- Holds the supply cord of a pool robot, so that a pull on the cable never reaches the plug inside.
- Cord: 7 mm across, rubber sheathed, lying on two ribs. Each rib is 2.2 mm thick at its top, and they stand 10 mm apart between centres along the cord.
- Datum: the tops of those ribs. Two posts, 16 mm apart across the cord and midway between the ribs, end 6.4 mm above it. They are 8.4 mm across at their tops and cored for 4.2 mm thread-forming screws.
- Pull: 110 N along the cord, when somebody lifts the flooded robot by its cable.
- Sideways, the nearest wall is 15 mm from the cord's middle.
- Chlorinated water, permanently.
- 20,000 a year.

Squeezing alone is a poor way to hold a wet rubber cord, so this bar bends it as well. A blunt tooth on its underside stands 1.6 mm proud and presses the cord down between the two ribs. The cord can slide only by being dragged round that kink.

The bar lands on the posts, which fixes the squeeze: 7 mm of cord in 6.4 mm over the ribs. An assembler cannot crush it by overtightening.

At 24 × 14 × 3.5 mm the bar covers both ribs and both screws. If the cord pushes up with 140 N at the middle, the moment is 140 × 16 / 4 = 560 N mm, or 20 MPa. Glass-filled polypropylene carries that with a wide margin and ignores chlorine. The tooth has steep draft to spare the sheath, and the edges of its tip are rounded to 0.5 mm: with its corners rounded only in plan, those edges would be sharp and bite into the rubber. The 110 N grip remains to be proved by a pull test.

The model, in FreeCAD:

```python
"""Cable clamp. z = 0 is the bar's underside, 6.4 mm above the tops of the ribs; x runs across the cord."""

import math
import FreeCAD as App
import Part
from FreeCAD import Vector

DRAFT = 0.7  # degrees, on hidden walls
CLEAR = {4.2: 4.8, 3.5: 4.2, 2.9: 3.4}
CORD_D = 7
SADDLE_APART = 10
CLAMP_APART = 16
CLAMP_T = 3.5
CLAMP_TOOTH = 1.6


def pin(d, z0, z1, x=0):
    return Part.makeCylinder(d / 2, z1 - z0, Vector(x, 0, z0))


def rounded_rectangle(w, l, r, z):
    """A closed wire at height z, centred on the z axis."""
    x, y = w / 2, l / 2
    corners = [
        (x - r, y - r, 0),
        (-x + r, y - r, 90),
        (-x + r, -y + r, 180),
        (x - r, -y + r, 270),
    ]
    arcs = []
    for cx, cy, start in corners:
        points = []
        for angle in (start, start + 45, start + 90):
            a = math.radians(angle)
            points.append(Vector(cx + r * math.cos(a), cy + r * math.sin(a), z))
        arcs.append(points)
    edges = []
    for i, points in enumerate(arcs):
        edges.append(Part.Arc(*points).toShape())
        edges.append(Part.LineSegment(points[2], arcs[(i + 1) % 4][0]).toShape())
    return Part.Wire(edges)


def slab(w, l, r, root, tip, draft=DRAFT):
    """A rounded block along z, w by l at its root and narrower at its tip."""
    inset = abs(tip - root) * math.tan(math.radians(draft))
    sections = [
        (root, rounded_rectangle(w, l, r, root)),
        (tip, rounded_rectangle(w - 2 * inset, l - 2 * inset, r - inset, tip)),
    ]
    sections.sort(key=lambda s: s[0])
    return Part.makeLoft([wire for z, wire in sections], True, True)


def make_cable_clamp():
    """The bar of the cord grip."""
    clamp = slab(CLAMP_APART + 8, SADDLE_APART + 4, 2, 0, CLAMP_T)
    tooth = slab(CORD_D - 0.2, 2.4, 0.8, 1, -CLAMP_TOOTH, draft=5)
    clamp = clamp.fuse(tooth).removeSplitter()
    if clamp.ShapeType != "Solid":
        clamp = clamp.Solids[0]
    # the tooth's tip, which presses into the sheath
    tip_edges = [e for e in clamp.Edges if e.CenterOfMass.z < -CLAMP_TOOTH + 0.01]
    clamp = clamp.makeFillet(0.5, tip_edges)
    for x in (-CLAMP_APART / 2, CLAMP_APART / 2):
        clamp = clamp.cut(pin(CLEAR[4.2], -1, CLAMP_T + 1, x))
    return clamp


result = make_cable_clamp()
Part.show(result)
```
